This is the joint between a fire robot's pipework and its water cannon; we build 120 a year. Heights count from its upper face, on the cannon's axis.

Above sits the cannon's aluminium foot: 196 mm across, 14 thick, with eight 9 mm holes on a 178 circle, the first 22.5 degrees from the x axis, for M8 x 25 screws. Its O-ring, 116 outside, needs a smooth flat face. Below, at -22, come a stainless elbow of 101.6 x 5 mm and a 6 mm stainless support plate. The plate's 131.6 opening round the elbow has a 32 mm bay, centred at x 74. Through that bay a pressure transmitter, M12 x 1.5 with a 10 mm thread, must read the water in the riser.

Pressure is 12 bar. The recoil reaches 2.3 kN horizontally, 296 above the face. The part stays wet and must not trap water that freezes.

It is welded to stainless pipe and stays wet, so it is 304, turned as a plain ring: 196 outside, 22 thick, with the pipe's own 91.6 bore so the flow sees no step.

Eight M8 threads go right through. The screws reach 11 mm into them. The support plate covers the threads from below, so water that seeped past a screw would stay in the 11 mm under it and freeze: the screws go in with threadlocker, which seals them. Pressure inside the O-ring pulls 1.6 kN on each and the recoil at most 1.9, together 3.5 kN or 96 MPa.

The transmitter can't screw straight into the bore, so its port rises from below at x 74. A 6.8 mm hole, drilled in from the rim at 7.5 below the face, crosses the port and breaks into the riser. A set screw closes its outer end, and water in it can run back to the bore. It passes between two screw holes. The port is drilled 15 deep plus its point, which leaves almost 4 mm under the sealing face.

The model, in build123d:

```python
"""Riser flange."""

from collections import namedtuple
from math import cos, radians, sin, tan
from build123d import *

def polar(r, angle, centre=(0, 0)):
    return (centre[0] + r * cos(radians(angle)), centre[1] + r * sin(radians(angle)))


def bolt_circle(d, count, start=0):
    return [polar(d / 2, start + 360 * k / count) for k in range(count)]


def oblong(x0, x1, y0, y1, r=0):
    return [(x0, y0, r), (x1, y0, r), (x1, y1, r), (x0, y1, r)]


UP = (0, 0, 1)
DOWN = (0, 0, -1)
RIGHT = (-1, 0, 0)
EDGE = 0.5  # lead-in on turned edges
PITCH = {3: 0.5, 4: 0.7, 5: 0.8, 6: 1, 8: 1.25, 10: 1.5, 12: 1.75, 16: 2}
TAP_DRILL = {3: 2.5, 4: 3.3, 5: 4.2, 6: 5, 8: 6.8, 10: 8.5, 12: 10.2, 16: 14}
FLANGE_D = 196
FLANGE_T = 22
FLANGE_BOLTS = bolt_circle(178, 8, 22.5)
PIPE_D = 101.6
PIPE_WALL = 5
PIPE_BORE = PIPE_D - 2 * PIPE_WALL
TAP_X = 74
Drilled = namedtuple("Drilled", "at along d depth tap tap_depth pitch sink ream", defaults=(0, 0, 0, 0, False))  # depth: of the full diameter
Turned = namedtuple("Turned", "outer inner grooves inner_grooves", defaults=((), (), ()))  # profiles (d, z); grooves (d, z0, z1)


def tapped(at, along, m, depth, pitch=0):
    return Drilled(tuple(at), tuple(along), m - pitch if pitch else TAP_DRILL[m], depth + 3 * (pitch or PITCH[m]), m, depth, pitch)


def steps(z, *lands, bore=False, edge=EDGE):
    """A turned profile from z up: each land is (d, to) or, as a cone, (d0, d1, to). Corners that stand out get a lead-in."""
    lands = [land if len(land) == 3 else (land[0], *land) for land in lands]
    out, points = -1 if bore else 1, []
    for k, (d0, d1, to) in enumerate(lands):
        before = out * (d0 - lands[k - 1][1]) if k else 9
        after = out * (d1 - lands[k + 1][0]) if k + 1 < len(lands) else 9
        room = d0 == d1 and to - z > 3 * edge > 0
        points += [(d0 - out * 2 * edge if before > 2 * edge + 1.7 else lands[k - 1][1], z), (d0, z + edge)] if room and before > 0 else [(d0, z)]
        points += [(d1, to - edge), (d1 - out * 2 * edge if after > 2 * edge + 1.7 else lands[k + 1][0], to)] if room and after > 0 else [(d1, to)]
        z = to
    return [p for k, p in enumerate(points) if not k or p != points[k - 1]]


def bores(z, *lands, edge=EDGE):
    return steps(z, *lands, bore=True, edge=edge)


def outline(corners):
    """A face through corners (x, y) or (x, y, radius)."""
    with BuildSketch() as face:
        Polygon(*[c[:2] for c in corners], align=None)
        for c in corners:
            if len(c) > 2 and c[2]:
                fillet(face.vertices().sort_by_distance((c[0], c[1], 0))[0], c[2])
    return face.sketch


def half_section(turned):
    """The face that a turned piece is revolved from."""
    outer, inner = turned.outer, list(turned.inner) or [(0, turned.outer[0][1]), (0, turned.outer[-1][1])]
    points = [(d / 2, z) for d, z in (*outer, *reversed(inner))]
    with BuildSketch(Plane.XZ) as face:
        Polygon(*[p for k, p in enumerate(points) if p != points[k - 1]], align=None)
        for d, z0, z1 in turned.grooves:
            add(outline(oblong(d / 2, max(outer)[0], z0, z1)), mode=Mode.SUBTRACT)
        for d, z0, z1 in turned.inner_grooves:
            add(outline(oblong(0, d / 2, z0, z1)), mode=Mode.SUBTRACT)
    return face.sketch


def drill(holes):
    """Drilled holes with their points; threads are plain at the major diameter."""
    for h in holes:
        mouth = [(h.sink, 0), (h.d, (h.sink - h.d) / 2)] if h.sink else [(h.tap, 0), (h.tap, h.tap_depth), (h.d, h.tap_depth)] if h.tap else [(h.d, 0)]
        point = [(h.d, h.depth), (0, h.depth + h.d / 2 / tan(radians(59)))]
        axis = Plane(h.at, z_dir=h.along)
        revolve(axis * half_section(Turned(mouth + point)), Axis(h.at, h.along), mode=Mode.SUBTRACT)


RISER_FLANGE = Turned(steps(-FLANGE_T, (FLANGE_D, 0)), bores(-FLANGE_T, (PIPE_BORE, 0)))
RISER_HOLES = [tapped((x, y, 0), DOWN, 8, FLANGE_T + 3) for x, y in FLANGE_BOLTS]
TAP_PORT, TAP_WAY = Drilled((TAP_X, 0, -FLANGE_T), UP, 10.5, 15, 12, 10.5, 1.5), Drilled((FLANGE_D / 2, 0, -7.5), RIGHT, TAP_DRILL[8], 56, 8, 14.5)

with BuildPart() as flange:
    revolve(half_section(RISER_FLANGE), Axis.Z)
    drill([*RISER_HOLES, TAP_PORT, TAP_WAY])

result = flange.part
```
